Under the belly of a spraying drone, a bracket holds the battery's panel plug and, below it, the pump's panel socket, both facing rearward. Take the belly's underside as z = 0, x = 0 on the plugs' centre line and y = 0 at the rear pair of M3 standoffs: these stand at x = ±15 mm, a third at x = -15, y = 35 (forward), and a rubber seal fills x = 0.5 to 43.5, y = 6 to 26. The battery plug needs an opening for its 27 x 13 mm body, centred at z = -27.4 on a face at y = -24, with M3 screws at x = ±20; the socket's 13 mm thread sits at z = -50.4, and the battery's plug pushes and pulls with 80 N, many times a day, in spray and dust; 300 brackets a year.

The plug's push acts 27.4 mm below the belly and tries to tip the bracket. Over the 35 mm between the standoff rows, 80 N becomes 80 x 27.4 / 35 = 63 N along the third standoff, which it bears well.

One plate with one bend does the job, so I laser-cut 2 mm 5052-H32 and fold it once, with a 2 mm inside radius. This alloy bends without cracking and resists the spray. The face is 52 mm wide and drops 63 mm, which leaves about 6 mm of metal under the socket's hole.

The seal stands in the way of a full-width top flange. The flange therefore stops at y = 6, and only a tail 25 mm wide runs on to the third standoff, 1.5 mm clear of the seal. The tail's root is the weakest place: 63 N x 29 mm on a section of 25 x 2 mm gives 109 MPa, against a yield of about 190 MPa. The openings have 0.3 mm of play a side or less, and the free corners are rounded to 3 mm.

CAD program (FreeCAD, mm):

```python
"""Plug bracket. x and z are the brief's; y runs from the drone's middle, so that the rear pair of standoffs is at y = -150."""

import math
import FreeCAD as App
import Part
from FreeCAD import Vector

CLEAR = {3: 3.4, 4: 4.5, 5: 5.5}
ARM_Z = 500  # height of the arms' axes
PLATE_T, PLATE_GAP = 2, 50
BOTTOM_Z = ARM_Z - PLATE_GAP / 2 - PLATE_T
STANDOFF_L = 8
BRACKET_T, BRACKET_W, BRACKET_FROM, BRACKET_FACE, BRACKET_DROP = 2, 52, -144, -174, 63
BRACKET_TAIL_W, BRACKET_TAIL_L, BRACKET_ROUND = 25, 35, 3  # a tail runs past the rubber seal to a third standoff, which takes the plug's push and pull
BRACKET_SCREW, MAIN_PLUG_Z, MAIN_PLUG, MAIN_PLUG_SCREW_X = (15, -150), 436, (27, 13), 20
PANEL_SOCKET_Z = 413
PANEL_SOCKET_D = 13
SHELL_WALL = 1.6
FLOOR_Z = BOTTOM_Z - STANDOFF_L
BRACKET_HOLES = [(s * BRACKET_SCREW[0], BRACKET_SCREW[1] + y) for s, y in ((1, 0), (-1, 0), (-1, BRACKET_TAIL_L))]
BRACKET_Z = FLOOR_Z - SHELL_WALL  # its upper face

inner, end = BRACKET_FACE + BRACKET_T, BRACKET_FROM + BRACKET_TAIL_L


def point(y, z):
    return Vector(-BRACKET_W / 2, y, z)


# both arcs of the bend share one centre
r_in, r_out = BRACKET_T, 2 * BRACKET_T
bend_y, bend_z = BRACKET_FACE + r_out, -r_out
c = math.cos(math.radians(45))
section = Part.Wire([
    Part.LineSegment(point(end, 0), point(bend_y, 0)).toShape(),
    Part.Arc(point(bend_y, 0), point(bend_y - r_out * c, bend_z + r_out * c), point(BRACKET_FACE, bend_z)).toShape(),
    Part.LineSegment(point(BRACKET_FACE, bend_z), point(BRACKET_FACE, -BRACKET_DROP)).toShape(),
    Part.LineSegment(point(BRACKET_FACE, -BRACKET_DROP), point(inner, -BRACKET_DROP)).toShape(),
    Part.LineSegment(point(inner, -BRACKET_DROP), point(inner, bend_z)).toShape(),
    Part.Arc(point(inner, bend_z), point(bend_y - r_in * c, bend_z + r_in * c), point(bend_y, -BRACKET_T)).toShape(),
    Part.LineSegment(point(bend_y, -BRACKET_T), point(end, -BRACKET_T)).toShape(),
    Part.LineSegment(point(end, -BRACKET_T), point(end, 0)).toShape(),
])
bracket = Part.Face(section).extrude(Vector(BRACKET_W, 0, 0))

beside_tail = Part.makeBox(BRACKET_W, BRACKET_TAIL_L, BRACKET_T, Vector(BRACKET_TAIL_W - BRACKET_W / 2, BRACKET_FROM, -BRACKET_T))
bracket = bracket.cut(beside_tail).removeSplitter()
corners = [e for e in bracket.Edges if abs(e.Length - BRACKET_T) < 1e-6
           and (e.CenterOfMass.y > BRACKET_FROM - 0.1 or e.CenterOfMass.z < 0.1 - BRACKET_DROP)]
bracket = bracket.makeFillet(BRACKET_ROUND, corners)

cuts = [Part.makeCylinder(CLEAR[3] / 2, BRACKET_T, Vector(x, y, -BRACKET_T)) for x, y in BRACKET_HOLES]

plug_w, plug_h = MAIN_PLUG[0] + 0.6, MAIN_PLUG[1] + 0.6
plug_z = MAIN_PLUG_Z - BRACKET_Z
plug = Part.makeBox(plug_w, BRACKET_T, plug_h, Vector(-plug_w / 2, BRACKET_FACE, plug_z - plug_h / 2))
cuts.append(plug.makeFillet(1, [e for e in plug.Edges if abs(e.Length - BRACKET_T) < 1e-6]))
for x in (-MAIN_PLUG_SCREW_X, MAIN_PLUG_SCREW_X):
    cuts.append(Part.makeCylinder(CLEAR[3] / 2, BRACKET_T, Vector(x, BRACKET_FACE, plug_z), Vector(0, 1, 0)))
cuts.append(Part.makeCylinder(PANEL_SOCKET_D / 2 + 0.15, BRACKET_T, Vector(0, BRACKET_FACE, PANEL_SOCKET_Z - BRACKET_Z), Vector(0, 1, 0)))

result = bracket.cut(cuts).removeSplitter()
Part.show(result)
```
